This part closes the air cylinder of a stationary chuck from below, stops its piston and holds the chuck on a machine table by one 18 mm T-slot, with two M16 screws on 28 mm washers, inside a 300 mm circle. Measured from the axis and the face where the chuck body sits, the body is 215 mm across with a 175 mm bore, six M8 threads at 98 mm radius (0°, 60° and so on), a 6.5 mm clocking hole at 98 mm and 90°, and a 4 mm air riser at 97.5 mm and 285.5°; the piston must stop 6 mm above that face, while its 130 mm boss hangs 3 mm below it. Two R1/4 fittings enter side by side at 270°, one feeding the riser and the other the room under the piston, at up to 8 bar with about 21 kN trying to part the joint, and we build 1,200 a year under coolant.

Six screws share 21 kN, only 3.5 kN each, so plain C45 is enough. It is turned from a sawn disc, drilled, milled and ground parallel.

A 174.9 mm spigot, 6 mm high, centres the body and is also the piston's stop. Inside it a 134 mm well goes 6 mm below the seat, which leaves 3 mm under the boss. The plate is 22 mm thick, so a G1/4 thread at mid-height keeps over 4 mm of steel above and below.

The underside is relieved 3 mm inside 170 mm, so the flange stands on its rim. Two opposed open slots, 18 mm wide, take the M16 screws. With the screws 244 mm apart, the washers clear the body by 0.5 mm. Slot edges are broken only 0.3 mm to keep the washers' seat.

The M8 heads are sunk 9 mm from below. A blind dowel hole clocks the flange to the riser, which has its own O-ring seat.

The model, in FreeCAD:

```python
"""Base flange; heights from its underside, so the face where the body sits is at z = 22."""

import FreeCAD as App
import Part
from FreeCAD import Vector
from math import cos, radians, sin, sqrt, tan

LEAD = 0.5                   # lead-in and edge chamfers
DRILL_POINT = 140
REAM = 0.2                   # what a reamer takes
G14 = (13.157, 1.337, 11.8)  # G1/4 port (ISO 228) for an R1/4 taper fitting
M8_CLEAR = 9
FLANGE_D, FLANGE_T, FLANGE_EDGE = 264, 22, 0.8
FLAT_Y = 111
BOLT_SLOT_W, BOLT_SLOT_SPAN, BOLT_SLOT_EDGE = 18, 240, 0.3
PORT_X, PORT_Z = 25, 11
PORT_THREAD, PORT_DRILL = 11.5, 19           # depths
SPIGOT_H, SPIGOT_PLAY = 6, 0.1
WELL_D, WELL_Z = 134, 16                     # room for the piston's boss
RELIEF_D, RELIEF_H = 170, 3                  # the flange stands on its rim
OPEN_WAY_D, OPEN_WAY_Y = 6, 55               # air way to the room under the piston
FACE_SEAL = (178, 3)                         # O-ring, bore x cord
FACE_GROOVE_W, FACE_GROOVE_H = 4, 2.3
RISER_SEAL, RISER_SEAT_H = (5, 2), 1.5
BOLT_R = 98
BOLT_COUNT = 6
BOLT_SINK_D, BOLT_SINK_H = 14, 9
DOWEL_D = 6
DOWEL_ANGLE = 90
DOWEL_IN, DOWEL_DRILL = 10, 12               # depths; m6 in H7, and captive between two blind holes
BORE_D = 175
RISER_ANGLE = 285.5
RISER_D, RISER_R = 4, 97.5
FACE_GROOVE_D = FACE_SEAL[0] + 2 * FACE_SEAL[1]
RISER_SEAT_D = RISER_SEAL[0] + 2 * RISER_SEAL[1]
RISER_XY = (RISER_R * cos(radians(RISER_ANGLE)), RISER_R * sin(radians(RISER_ANGLE)))
Z_AXIS = Vector(0, 0, 1)


def polar(r, angle):
    return r * cos(radians(angle)), r * sin(radians(angle))


def polygon_face(points):
    return Part.Face(Part.makePolygon(points + [points[0]]))


def turned(profile):
    """A solid of revolution about z from (radius, z) corners."""
    return polygon_face([Vector(x, 0, z) for x, z in profile]).revolve(Vector(0, 0, 0), Z_AXIS, 360)


def drilled(d, depth, lead=0, wide_d=None, wide_depth=0):
    """A hole from z = 0 down, with its lead-in, its tapped or reamed length and the drill's point."""
    mouth = (wide_d or d) / 2
    wall = [(mouth + lead, 0), (mouth, -lead)] if lead else [(mouth, 0)]
    if wide_d:
        wall += [(mouth, -wide_depth), (d / 2, -wide_depth)]
    return turned([(0, 0), *wall, (d / 2, -depth), (0, -depth - d / 2 / tan(radians(DRILL_POINT / 2)))])


def tapped(size, thread_depth, drill_depth, lead=LEAD):
    return drilled(size[2], drill_depth, lead, size[0], thread_depth)


def sunk(d, depth, sink_d, sink_depth, lead=LEAD):
    """A counterbored hole from z = 0 down."""
    return turned([(0, 0), (sink_d / 2 + lead, 0), (sink_d / 2, -lead), (sink_d / 2, -sink_depth), (d / 2, -sink_depth), (d / 2, -depth), (0, -depth)])


def placed(shape, x, y, z, tilt=0):
    """The shape turned about x, then moved."""
    placement = App.Placement(Vector(x, y, z), App.Rotation(Vector(1, 0, 0), tilt))
    return shape.transformed(placement.toMatrix())


r, spigot, top = FLANGE_D / 2, (BORE_D - SPIGOT_PLAY) / 2, FLANGE_T + SPIGOT_H
flat_x = sqrt(r**2 - FLAT_Y**2)
left, right = Vector(-flat_x, -FLAT_Y, 0), Vector(flat_x, -FLAT_Y, 0)
outline = Part.Wire([
    Part.LineSegment(left, right).toShape(),
    Part.Arc(right, Vector(0, r, 0), left).toShape(),
])
flange = Part.Face(outline).extrude(Vector(0, 0, FLANGE_T))
rims = [e for e in flange.Edges if abs(e.CenterOfMass.z - FLANGE_T / 2) > FLANGE_T / 4]
flange = flange.makeChamfer(FLANGE_EDGE, rims)

# Two open bolt slots; their edges are only just broken, to leave the washers a full seat
slot_x, half_w = BOLT_SLOT_SPAN / 2, BOLT_SLOT_W / 2
wall = [
    (half_w + BOLT_SLOT_EDGE, 0),
    (half_w, BOLT_SLOT_EDGE),
    (half_w, FLANGE_T - BOLT_SLOT_EDGE),
    (half_w + BOLT_SLOT_EDGE, FLANGE_T),
]
half = polygon_face([Vector(slot_x, y, z) for y, z in [(0, 0), *wall, (0, FLANGE_T)]])
slot_end = half.revolve(Vector(slot_x, 0, 0), Z_AXIS, 180)
section = polygon_face([Vector(slot_x, y, z) for y, z in wall] + [Vector(slot_x, -y, z) for y, z in reversed(wall)])
slot = slot_end.fuse(section.extrude(Vector(2 * BOLT_SLOT_W, 0, 0))).removeSplitter()
for angle in (0, 180):
    flange = flange.cut(slot.rotated(Vector(0, 0, 0), Z_AXIS, angle))

# Spigot that centres the body and stops the piston, with the well for the piston's boss
flange = flange.fuse(turned([(0, FLANGE_T), (spigot, FLANGE_T), (spigot, top - LEAD), (spigot - LEAD, top), (0, top)])).removeSplitter()
flange = flange.cut(turned([(0, WELL_Z), (WELL_D / 2, WELL_Z), (WELL_D / 2, top - LEAD), (WELL_D / 2 + LEAD, top), (0, top)]))
flange = flange.cut(turned([(0, 0), (RELIEF_D / 2 + RELIEF_H, 0), (RELIEF_D / 2, RELIEF_H), (0, RELIEF_H)]))

# Seats of the two face seals
groove_base = Vector(0, 0, FLANGE_T - FACE_GROOVE_H)
groove = Part.makeCylinder(FACE_GROOVE_D / 2, FACE_GROOVE_H, groove_base)
groove = groove.cut(Part.makeCylinder(FACE_GROOVE_D / 2 - FACE_GROOVE_W, FACE_GROOVE_H, groove_base))
flange = flange.cut(groove)
flange = flange.cut(Part.makeCylinder(RISER_SEAT_D / 2, RISER_SEAT_H, Vector(*RISER_XY, FLANGE_T - RISER_SEAT_H)))
flange = flange.cut(placed(drilled(RISER_D, FLANGE_T - PORT_Z), *RISER_XY, FLANGE_T))

# Two G1/4 ports: the right one feeds the riser, the left one the well
for x in (-PORT_X, PORT_X):
    flange = flange.cut(placed(tapped(G14, PORT_THREAD, PORT_DRILL), x, -FLAT_Y, PORT_Z, 90))
flange = flange.cut(placed(drilled(OPEN_WAY_D, FLAT_Y - OPEN_WAY_Y + OPEN_WAY_D / 2), -PORT_X, -FLAT_Y, PORT_Z, 90))
flange = flange.cut(placed(drilled(RISER_D, WELL_Z - PORT_Z), -PORT_X, -OPEN_WAY_Y, WELL_Z))

# Screws from below, and the dowel
for k in range(BOLT_COUNT):
    bolt_hole = sunk(M8_CLEAR, FLANGE_T, BOLT_SINK_D, BOLT_SINK_H)
    flange = flange.cut(placed(bolt_hole, *polar(BOLT_R, 360 * k / BOLT_COUNT), 0, 180))
dowel_hole = drilled(DOWEL_D - REAM, DOWEL_DRILL, LEAD, DOWEL_D, DOWEL_IN)
flange = flange.cut(placed(dowel_hole, *polar(BOLT_R, DOWEL_ANGLE), FLANGE_T))

result = flange.removeSplitter()
Part.show(result)
```
